- Holds the battery plug and two antennas in a quadcopter's tail.
- Datum: craft centre, y aft, z up from the lower deck, in mm.
- Posts: 6 diameter, at (±17.5, 113), from z = 0 to the upper deck at z = 28. That deck has a notch 23 wide, open aft from y = 102.
- XT60 plug: upright at (0, 111), keyed body 15.7 x 8.1. Its ears are 27 x 6.5 x 2.5, from z = 21, with holes 20.5 apart for 2.2 tapping screws. It comes wired, from below.
- Video socket: 1/4-36 thread, 8 mm hexagon behind its panel. Panel face at (0, 125, 26), axis leaning aft at 55° to the horizontal.
- Receiver antenna: 4 diameter, across at y = 121, z = 4.
- Plugging by hand: about 60 N each way.
- Dry, up to 40 °C; 15,000 a year.

The plug forces need a direct path. Its ears bear upward on a shoulder at z = 23.5, so unplugging presses on solid plastic. Two 10 mm sleeves on the posts are trapped between the decks and hold the mount down. Plugging in pushes the other way, and two tapping screws take 30 N each over 4 mm of thread.

A keyed collar with side walls of about 1.2 mm passes through the deck's notch and steadies the plug. The sleeves are slit where the ears pass.

Behind the plug, a sloping shelf 2.5 mm thick carries the video socket. Two ribs 8.2 mm apart hold its hexagon, so it can't turn when the antenna is screwed on. Notches in the ribs, open below, take the receiver antenna.

I mould it upright in PA6-GF30, which is stiff and tough. The sides lean 0.6° each way from the top of the sleeves. The socket's hole slants across the mould's opening direction, so it is drilled afterwards in a jig.

The sleeves' slits and the plug's pocket are cored from below, so both widen downward at 0.6°. The slits gain 0.25 mm a side between the shoulder and their open lower ends; if they narrowed by as much, they would lock on the core. The pocket's play grows from 0.11 mm a side at the top to 0.19 mm at the shoulder. Narrowing instead, it would leave the plug only about 0.04 mm a side just above the pocket's mouth.

The model, in build123d:

```python
"""Tail mount. Holds the battery plug, the video antenna's socket and the receiver's dipole. Its sides lean in from the top of its sleeves."""

import math
from build123d import *

STANDOFF_L = 28
TAPPING_PILOT = 1.8
DRAFT, SEAT_DRAFT = 1, 0.6  # the smaller on sleeves and what is moulded with them
MOULD_PLAY = 0.2
INSIDE_R = 0.8
STANDOFF_D = 6
REAR_POST = (17.5, 113)
SLEEVE_D, SLEEVE_BORE, SLEEVE_GAP = 10, STANDOFF_D + MOULD_PLAY, 28  # the bore at its narrowest; half the angle of the gap for the plug's ears
XT60_Y = 111
XT60_Z = 21
XT60_SIZE = (15.7, 8.1, 16)
XT60_EARS, XT60_HOLES = (27, 6.5, 2.5), 20.5
XT60_PLAY = 0.15
TAIL_BLOCK = (18.4, 104.5, 118, 31)  # width, front, back, top
TAIL_WALL, SHELF_W, SHELF_END, RIB_END = 2.5, 21, 130.5, 126.5
SMA_AT = (0, 125, 26)
SMA_RISE = 55
SMA_WALL = 2.5
SMA_POCKET = 8.2
SMA_HOLE = 6.6
DIPOLE_Y = 121
DIPOLE_Z = 4
DIPOLE_BODY = (18, 4)
UP = (Align.CENTER, Align.CENTER, Align.MIN)


def pair(x, y):
    return [(x, y), (-x, y)]


def drafted(profile, depth, angle=DRAFT):
    """The profile drawn out along its normal, with sides that lean in by angle, or out if it is negative."""
    plane = Plane(profile.faces()[0])
    with BuildPart() as prism:
        extrude(profile, amount=depth)
        draft(prism.faces() - prism.faces().filter_by(plane), plane, angle * math.copysign(1, depth))
    return prism.part


def lean(depth, angle=DRAFT):
    return depth * math.tan(math.radians(angle))


SMA_FACE = Location(SMA_AT, (SMA_RISE - 90, 0, 0))  # z along the antenna
SHELF_UNDER = Plane(SMA_FACE).offset(-SMA_WALL)


def xt60_outline(grow=0.0):
    """The keyed section of an XT60: two corners are cut off."""
    with BuildSketch() as outline:
        Rectangle(XT60_SIZE[0] + 2 * grow, XT60_SIZE[1] + 2 * grow)
        chamfer(outline.vertices().group_by(Axis.X)[0], 2.4)
    return outline.sketch


width, front, back, top = TAIL_BLOCK
deck, shoulder = Plane.XY.offset(STANDOFF_L), XT60_Z + XT60_EARS[2]  # the plug comes from below, and its ears bear on the shoulder
ear = math.degrees(math.atan2(XT60_Y - REAR_POST[1], XT60_HOLES / 2 - REAR_POST[0]))
with BuildSketch(deck) as plan:  # sleeve, back wall and rib of the right side
    with Locations(REAR_POST):
        Circle(SLEEVE_D / 2)
    with Locations((SMA_POCKET / 2, back - TAIL_WALL)):
        Rectangle(REAR_POST[0] - SMA_POCKET / 2, TAIL_WALL, align=(Align.MIN, Align.MIN))
        Rectangle(TAIL_WALL, RIB_END - back + TAIL_WALL, align=(Align.MIN, Align.MIN))
    fillet(plan.vertices().sort_by_distance((SMA_POCKET / 2 + TAIL_WALL, back))[0], INSIDE_R)
with BuildSketch(deck) as block:
    with Locations((0, (front + back) / 2)):
        Rectangle(XT60_EARS[0] + 2, back - front)
    fillet(block.vertices().group_by(Axis.Y)[0], 3)
with BuildSketch(deck) as collar:
    with Locations((0, front)):
        Rectangle(width, back - front - TAIL_WALL / 4, align=(Align.CENTER, Align.MIN))
    fillet(collar.vertices().group_by(Axis.Y)[0], 3)
with BuildSketch() as ledge:
    with Locations((0, back - TAIL_WALL / 2)):
        Rectangle(SHELF_W, SHELF_END - back + TAIL_WALL / 2, align=(Align.CENTER, Align.MIN))
wing = split(drafted(plan.sketch, -STANDOFF_L, SEAT_DRAFT), SHELF_UNDER.offset(SMA_WALL / 2), Keep.BOTTOM)
wedge = split(drafted(ledge.sketch, top, SEAT_DRAFT), Plane(SMA_FACE), Keep.BOTTOM)
shelf = split(wedge, SHELF_UNDER) + split(wedge, deck)
head = [drafted(block.sketch, shoulder - STANDOFF_L, SEAT_DRAFT), drafted(collar.sketch, top - STANDOFF_L, SEAT_DRAFT), shelf]
pocket = drafted(Pos(0, XT60_Y, top) * xt60_outline(XT60_PLAY - lean(top - shoulder, SEAT_DRAFT) / 2), shoulder - top, -SEAT_DRAFT)
mouth = drafted(Pos(0, XT60_Y, shoulder) * xt60_outline(XT60_PLAY + 0.4), 0.4, 45)
with BuildSketch(Plane.YZ) as bevel:  # way for the socket's hexagon
    Polygon((back - TAIL_WALL / 2, shoulder), (back, shoulder), (back, shoulder + TAIL_WALL), align=None)
head[0] -= extrude(bevel.sketch, amount=SMA_POCKET / 2 + TAIL_WALL / 2, both=True)
with BuildSketch() as slit:  # way for one of the plug's ears
    with Locations(Location(REAR_POST, ear)):
        Polygon((0, 0), *((SLEEVE_D / 2 + 0.2, side * lean(SLEEVE_D / 2, SLEEVE_GAP)) for side in (-1, 1)), align=None)
wing -= drafted(Pos(0, 0, shoulder) * slit.sketch, -shoulder, -SEAT_DRAFT)
with BuildPart() as mount:
    add(wing)
    mirror(about=Plane.YZ)
    add(head)
    add([pocket, mouth], mode=Mode.SUBTRACT)
    with Locations(SMA_FACE):
        Hole(SMA_HOLE / 2, SMA_WALL)
    with Locations([(x, y, shoulder) for x, y in pair(XT60_HOLES / 2, XT60_Y)]):
        Cylinder(TAPPING_PILOT / 2, STANDOFF_L - shoulder, align=UP, mode=Mode.SUBTRACT)
    with BuildSketch(Plane.YZ):  # notches for the dipole
        with Locations((DIPOLE_Y, DIPOLE_Z)):
            Circle(DIPOLE_BODY[1] / 2 + XT60_PLAY)
            Trapezoid(DIPOLE_BODY[1] + 2 * (XT60_PLAY + lean(DIPOLE_Z, 5)), DIPOLE_Z, 85, align=(Align.CENTER, Align.MAX))
    extrude(amount=SHELF_W / 2, both=True, mode=Mode.SUBTRACT)
    with Locations(pair(*REAR_POST)):
        Cone(SLEEVE_BORE / 2 + lean(STANDOFF_L, SEAT_DRAFT), SLEEVE_BORE / 2, STANDOFF_L, align=UP, mode=Mode.SUBTRACT)

result = mount.part
```
